Lower half of a slide-in server power supply's case; 200,000 a year, no plating. Millimetres: x from the panel's face (rear −198), y from the left side (right 86), z from the underside, at most 40.

Panel: exhaust fan 40×40×28 at y 62.5, z 20, screws 32 apart; inlet cut-out 20×27.5 at y 20, z 19; handle screws at y 36.75, z 5.5 and 32.5, pulled with 80 N; lamp at z 26; left edge at y 6 to stop the latch.

Floor: 5.4 holes for clinched standoffs at −36.5/45.5, −36.5/78.5, −64.5/32, −97/78.5, −149/31, −190/9.5, −190/78.5, and an earth nut at −22/35.5.

The cover closes top, left and rear. Its 7 mm tabs enter left at x −33, −83, −133, −183; M3 screws at −6/31 (top, clamping a 0.3 earthing spring), x −22.5 (left) and −45, −175 (right), all z 32, and y 6.5, z 11 (rear).

Galvanised steel, 0.8 mm, needs no later finish, and the volume pays for a progressive die. Floor, right wall and panel are one piece.

The fan is as tall as the space, so the floor is cut away under it. The panel is therefore bent from the right wall. The floor's front lip then folds up 3.3 mm high in front of the panel, so the floor takes part of a pull on the handle.

At the top the panel turns back into a shelf. It lies 0.3 mm under the cover, so the top screw clamps the earthing spring there.

The left rim is 8 mm high, with 7.6 mm slots for the 7 mm tabs. The top, left and rear screws get M3 collars standing 1 mm from the sheet, which gives 1.8 mm of thread. The right wall is countersunk for its two screws.

The fan guard opens the full 37.4 mm bore outside the 21 mm hub, crossed only by 1.6 mm spokes.

The part in FreeCAD (millimetres):

```python
"""Base."""

import FreeCAD as App
import Part
from FreeCAD import Vector
from math import radians, tan

LENGTH, WIDTH, HEIGHT = 198, 86, 39
T, R = 0.8, 0.8  # sheet, inner bend radius
B = R + T  # room that a bend takes
LAP = 0.05  # play between lapped sheets
REAR, NOSE = -LENGTH, LAP + T  # rear face; face of the lips that lap the panel
MID = 19  # height of latch and inlet
LIP_H, RIM_H = 3.3, 8  # the floor's front lip; its rim inside the latch wall
HOOKS_X = [-33, -83, -133, -183]
HOOK_W = 7
HOOK_PLAY = 0.3
WALL_Z = T + LAP + B
FLOOR_REAR = REAR + T + LAP + B  # no lip here: air passes under the card edge
REAR_SCREW, REAR_EAR = (6.5, 11), (3, 10.5, 15.5)  # y and z; the floor's ear behind it
SEAM_Y = 9  # where the cover's front flange meets the shelf
SHELF_X, SHELF_ARM_X, SHELF_ARM_Y = -11, -27, 14  # the panel's top flange
SEAT_X, SEAT_Y = -22, 31  # where it carries the earthing spring
SKIRT_Z = 28.3  # lower edge of the flanges that take screws
CORNER_BEND = [(4.5, 17), (23, 35)]  # heights over which panel and far wall are one
SCREW_Z = 32
TOP_SCREW, NEAR_SCREW_X = (-6, 31), -22.5
FAR_SCREWS_X = [-45, -175]
M3 = 3
COLLAR_H = 1
SINK_D, SINK_HOLE, SINK_ANGLE = 5.7, 3.7, 120  # countersinks
GAUGE_D = 2.8
FAR_GAUGE = (-6, 31)
FAR_SLOT_X, FAR_SLOT_L = -41, 7
BLEED_D, BLEED_PITCH, BLEED_ROWS = 1.5, 6, [(-100, 19, 5), (-100, 10.5, 3)]  # x, z, count
FAN = 40
FAN_DEPTH = 28
FAN_PITCH = 32
FAN_BORE = 37.4
FAN_HUB = 21
FAN_Y, FAN_Z, FAN_PLAY = 62.5, FAN / 2, 0.5
FAN_NEAR, FAN_FAR, FAN_BACK = FAN_Y - FAN / 2 - FAN_PLAY, FAN_Y + FAN / 2 + FAN_PLAY, -T - FAN_DEPTH - FAN_PLAY
GUARD_CORNER, GUARD_SPOKE, GUARD_HOLE = 9.7, 1.6, 4.3
INLET_Y = 20
INLET_FLANGE = (31, 24, 4)
INLET_CUT = (27.5, 20)
STRIP_T = 1
LATCH_ROOT = -48
LATCH_SWING = 5
PANEL_EDGE = T + STRIP_T - LATCH_ROOT * tan(radians(LATCH_SWING))  # the latch's inner stop
LEAF_T = 0.3
SHELF_Z = HEIGHT - T - LEAF_T
HANDLE_Y = 36.75
HANDLE_Z = 19
HANDLE_H = 34
BAR = 7
HANDLE_SCREW_Z = (HANDLE_H - BAR) / 2
LAMP_Z = 7
LAMP_HOLE = 3.1
MOUNTS = [(-36.5, 45.5), (-36.5, 78.5), (-64.5, 32), (-97, 78.5), (-149, 31), (-190, 9.5), (-190, 78.5)]  # all off the handle screws' line
STANDOFF_D = 5.4
EARTH_POST = (-22, 35.5)


def wall(y):
    """Placement in x and z; its normal is -y."""
    return App.Placement(Vector(0, y, 0), App.Rotation(Vector(1, 0, 0), 90))


def across(x, y=0, z=0):
    """Placement in y and z; its normal is +x."""
    return App.Placement(Vector(x, y, z), App.Rotation(Vector(1, 1, 1), 120))


def level(z):
    return App.Placement(Vector(0, 0, z), App.Rotation())


def box(x0, y0, x1, y1):
    return [(x0, y0), (x1, y0), (x1, y1), (x0, y1)]


def sheet(plane, points):
    outline = Part.makePolygon([Vector(x, y, 0) for x, y in [*points, points[0]]])
    solid = Part.Face(outline).extrude(Vector(0, 0, T))
    solid.Placement = plane
    return solid


def holes(plane, points, diameter):
    """Cylinders as deep as the sheet, to cut from it."""
    cylinders = []
    for x, y in points:
        cylinder = Part.makeCylinder(diameter / 2, T, Vector(x, y, 0))
        cylinder.Placement = plane
        cylinders.append(cylinder)
    return cylinders


def round_corners(solid, radius):
    """Fillet the upright edges of a level sheet."""
    edges = [e for e in solid.Edges if abs(e.Vertexes[0].Z - e.Vertexes[-1].Z) > T / 2]
    return solid.makeFillet(radius, edges)


def bend(start, end, outside):
    """A right-angle bend about the line from start to end."""
    start, end = Vector(*start), Vector(*end)
    axis = end - start
    side = App.Rotation(axis, -45).multVec(Vector(*outside).normalize())
    inner, outer = side * R, side * B
    strip = Part.makePolygon([start + inner, start + outer, end + outer, end + inner, start + inner])
    return Part.Face(strip).revolve(start, axis, 90)


rim, far, shelf = T + LAP, WIDTH - B, SHELF_Z - B
lip_end = INLET_Y + INLET_FLANGE[1] / 2
ear = (SHELF_ARM_X, 2 * NEAR_SCREW_X - SHELF_ARM_X)
slot, top = HOOK_W + 2 * HOOK_PLAY, HEIGHT - B
rim_ends = sorted([FLOOR_REAR + 1, -2 * B, *[x + side * slot / 2 for x in HOOKS_X for side in (-1, 1)]])

# floor: it backs the panel behind the handle, and is cut away under the fan
floor = sheet(
    level(0),
    [(FLOOR_REAR, rim + B), (NOSE - B, rim + B), (NOSE - B, lip_end), (-T - LAP, lip_end), (-T - LAP, FAN_NEAR),
     (FAN_BACK, FAN_NEAR), (FAN_BACK, far), (FLOOR_REAR, far)],
).cut(holes(level(0), [*MOUNTS, EARTH_POST], STANDOFF_D))

# rim
hook_slots = [sheet(wall(rim + T), box(x - slot / 2, 0, x + slot / 2, WALL_Z - 0.2)) for x in HOOKS_X]
floor_rim = sheet(wall(rim + T), box(rim_ends[0], B, rim_ends[-1], RIM_H)).cut(hook_slots)

# ear for the rear screw
rear_ear = sheet(across(FLOOR_REAR - B), box(REAR_EAR[0], B, *REAR_EAR[1:]))

# mitred front lip, which takes the handle's pull
front_lip = sheet(across(LAP), [(rim + B + 1, B), (lip_end, B), (lip_end, LIP_H), (rim + 1 + LIP_H, LIP_H)])

# far wall
bleeds = [(x + (i - (count - 1) / 2) * BLEED_PITCH, z) for x, z, count in BLEED_ROWS for i in range(count)]
far_wall = sheet(
    wall(WIDTH),
    [(REAR, B), (FAN_BACK + 1, B), (FAN_BACK + 1, 0), (-B, 0), (-B, top), (FAN_BACK, top), (FAN_BACK, HEIGHT), (REAR, HEIGHT)],
).cut(holes(wall(WIDTH), [FAR_GAUGE], GAUGE_D) + holes(wall(WIDTH), bleeds, BLEED_D))

# its flange beside the fan
far_flange = sheet(level(HEIGHT - T), box(FAN_BACK + T, FAN_FAR, -B, far))

# panel
side, corner = FAN_BORE / 2, FAN_BORE / 2 - GUARD_CORNER
guard = Part.makeCylinder(FAN_HUB / 2, T).multiFuse([
    sheet(level(0), box(-FAN, -GUARD_SPOKE / 2, FAN, GUARD_SPOKE / 2)),
    sheet(level(0), box(-GUARD_SPOKE / 2, -FAN, GUARD_SPOKE / 2, FAN)),
]).rotated(Vector(0, 0, 0), Vector(0, 0, 1), 45)
guard_bore = sheet(
    level(0),
    [(side, -corner), (side, corner), (corner, side), (-corner, side),
     (-side, corner), (-side, -corner), (-corner, -side), (corner, -side)],
)
guard_openings = [round_corners(opening, 0.6) for opening in guard_bore.cut(guard).Solids]
for opening in guard_openings:
    opening.Placement = across(-T, FAN_Y, FAN_Z)

inlet = round_corners(sheet(level(0), box(-INLET_CUT[1] / 2, -INLET_CUT[0] / 2, INLET_CUT[1] / 2, INLET_CUT[0] / 2)), 1)
inlet.Placement = across(-T, INLET_Y, MID)

panel = sheet(across(-T), [(PANEL_EDGE, B + 0.2), (lip_end + 0.5, B + 0.2), (lip_end + 0.5, 0), (far, 0), (far, FAN),
                           (FAN_Y - FAN / 2, FAN), (FAN_Y - FAN / 2, shelf), (PANEL_EDGE, shelf)])
fan_corner = Vector(-T / 2, FAN_Y - FAN / 2, FAN)
panel = panel.makeFillet(2.5, [min(panel.Edges, key=lambda e: (e.CenterOfMass - fan_corner).Length)])
panel = panel.cut([
    inlet,
    *holes(across(-T, HANDLE_Y, HANDLE_Z), [(0, z) for z in (-HANDLE_SCREW_Z, LAMP_Z, HANDLE_SCREW_Z)], LAMP_HOLE),
    *guard_openings,
    *holes(across(-T, FAN_Y, FAN_Z), box(-FAN_PITCH / 2, -FAN_PITCH / 2, FAN_PITCH / 2, FAN_PITCH / 2), GUARD_HOLE),
])

# shelf under the cover
cover_shelf = sheet(
    level(SHELF_Z - T),
    [(-B, SEAM_Y), (-B, FAN_NEAR - 1), (SHELF_X, FAN_NEAR - 1), (SHELF_X, SEAT_Y), (SEAT_X, SEAT_Y),
     (SEAT_X, SHELF_ARM_Y), (ear[0], SHELF_ARM_Y), (ear[0], rim + B), (ear[1], rim + B), (ear[1], SEAM_Y)],
)

# ear for the side screw
side_ear = sheet(wall(rim + T), box(ear[0], SKIRT_Z, ear[1], shelf))

bends = [bend((x0, rim + B, B), (x1, rim + B, B), (0, -1, -1)) for x0, x1 in zip(rim_ends[::2], rim_ends[1::2])]
bends.append(bend((FLOOR_REAR, REAR_EAR[0], B), (FLOOR_REAR, REAR_EAR[1], B), (-1, 0, -1)))
bends.append(bend((FAN_BACK + T, far, top), (-B, far, top), (0, 1, 1)))
bends.append(bend((NOSE - B, rim + B + 1, B), (NOSE - B, lip_end, B), (1, 0, -1)))
for x0, x1 in ((FLOOR_REAR, FAR_SLOT_X - FAR_SLOT_L / 2), (FAR_SLOT_X + FAR_SLOT_L / 2, FAN_BACK)):
    bends.append(bend((x0, far, B), (x1, far, B), (0, 1, -1)))
for z0, z1 in CORNER_BEND:
    bends.append(bend((-B, far, z0), (-B, far, z1), (1, 1, 0)))
bends.append(bend((-B, SEAM_Y, shelf), (-B, FAN_NEAR - 1, shelf), (1, 0, 1)))
bends.append(bend((ear[0], rim + B, shelf), (ear[1], rim + B, shelf), (0, -1, 1)))

base = floor.multiFuse([floor_rim, rear_ear, front_lip, far_wall, far_flange, panel, cover_shelf, side_ear, *bends])
base = base.removeSplitter()

# extruded holes that rise from the sheet's face
for place, rise in [
    (Vector(*TOP_SCREW, SHELF_Z - T), Vector(0, 0, -1)),
    (Vector(NEAR_SCREW_X, rim + T, SCREW_Z), Vector(0, 1, 0)),
    (Vector(FLOOR_REAR - R, *REAR_SCREW), Vector(1, 0, 0)),
]:
    collar = Part.makeCylinder((M3 + T) / 2, COLLAR_H, place, rise)
    bore = Part.makeCylinder(M3 / 2, 2 * COLLAR_H, place - rise * COLLAR_H, rise)
    base = base.fuse(collar).cut(bore)

# countersinks in the far wall
sink_depth = (SINK_D - SINK_HOLE) / 2 / tan(radians(SINK_ANGLE / 2))
for x in FAR_SCREWS_X:
    place, inward = Vector(x, WIDTH, SCREW_Z), Vector(0, -1, 0)
    base = base.cut(Part.makeCylinder(SINK_HOLE / 2, T, place, inward))
    base = base.cut(Part.makeCone(SINK_D / 2, SINK_HOLE / 2, sink_depth, place, inward))

result = base.removeSplitter()
Part.show(result)
```
